Near the tool end of a robot's 25 mm shaft, a 25 x 37 x 7 bearing lets the end ring of a bellows stand still while the shaft turns, and this part holds the bearing's inner ring up against a circlip. Measured up from the tool end, grippers need the first 31 mm, the end ring starts at 42 with an open 37 bore, a circlip inside it leaves 28.2 mm free between 45.1 and 46.6, and the bearing, whose inner ring is 27.8 across, starts at 46.6. The bellows rises from its ring: stretched, it pulls the bearing against the circlip, so only its push when folded loads this part; it is wiped with alcohol, must come off for a new bellows without marking the ground shaft, and 400 are made a year.

A set screw would mark the shaft, so the collar clamps. It is turned from C45, slit 1.5 mm wide on one side, drawn together by an M3 screw and chrome plated for wiping.

- It is 15.6 mm long, which fills the room from the gripper's 31 mm to the bearing at 46.6.
- The upper 5.6 mm is a nose of 27.2 mm. That passes the circlip's 28.2 with 0.5 mm to spare all round and touches only the bearing's inner ring, so the outer ring stays free.
- The lower 10 mm is a flange of 38 mm. It ends 1 mm short of the end ring and just covers its 37 mm mouth, which leaves only a narrow gap in front of the bearing.
- The screw lies 15.7 mm off the axis. Its clearance hole then leaves 1.5 mm of steel to the bore, and the counterbore for its head 0.8.
- The slit runs through the nose as well, so that the whole bore can close.

CAD program (CadQuery, mm):

```python
"""End collar, from its lower face at z = 0, which lies 31 mm above the shaft's tool end."""

import cadquery as cq

CLEAR = {3: 3.4, 4: 4.5, 5: 5.5, 6: 6.6, 8: 9.0, 10: 11.0}  # ISO 273 medium
LEAD_IN = 0.5

QUILL_D = 25
SLIT = 1.5
END_COLLAR_D, END_COLLAR_H, END_NOSE_D, END_NOSE = 38, 10, 27.2, 5.6
END_CLAMP = (3, 15.7, 4, 6)
END_COLLAR_L = END_COLLAR_H + END_NOSE
END_COLLAR_RIM = [
    (END_COLLAR_D / 2 - LEAD_IN, 0),
    (END_COLLAR_D / 2, LEAD_IN),
    (END_COLLAR_D / 2, END_COLLAR_H - LEAD_IN),
    (END_COLLAR_D / 2 - LEAD_IN, END_COLLAR_H),
    (END_NOSE_D / 2, END_COLLAR_H),
    (END_NOSE_D / 2, END_COLLAR_L),
]
END_COLLAR_SECTION = [
    (QUILL_D / 2, LEAD_IN),
    (QUILL_D / 2 + LEAD_IN, 0),
    *END_COLLAR_RIM,
    (QUILL_D / 2 + 0.3, END_COLLAR_L),
    (QUILL_D / 2, END_COLLAR_L - 0.3),
]

screw, x, seat_y, counterbore = END_CLAMP
d = END_COLLAR_D
height = END_COLLAR_H

collar = (
    cq.Workplane("XZ")
    .polyline(END_COLLAR_SECTION)
    .close()
    .revolve(360, (0, 0), (0, 1))
    .cut(cq.Workplane("XY").box(d, SLIT, 2 * height, centered=(False, True, False)))
)

# Counterbore, clearance hole and thread of a collar's screw, across its slit.
collar = (
    collar.copyWorkplane(cq.Workplane("ZX", origin=(x, d / 2, height / 2)))
    .cboreHole(CLEAR[screw], counterbore, d / 2 - seat_y, depth=d / 2)
    .copyWorkplane(cq.Workplane("ZX", origin=(x, 0, height / 2)))
    .hole(screw, depth=d / 2)
)

result = collar
```
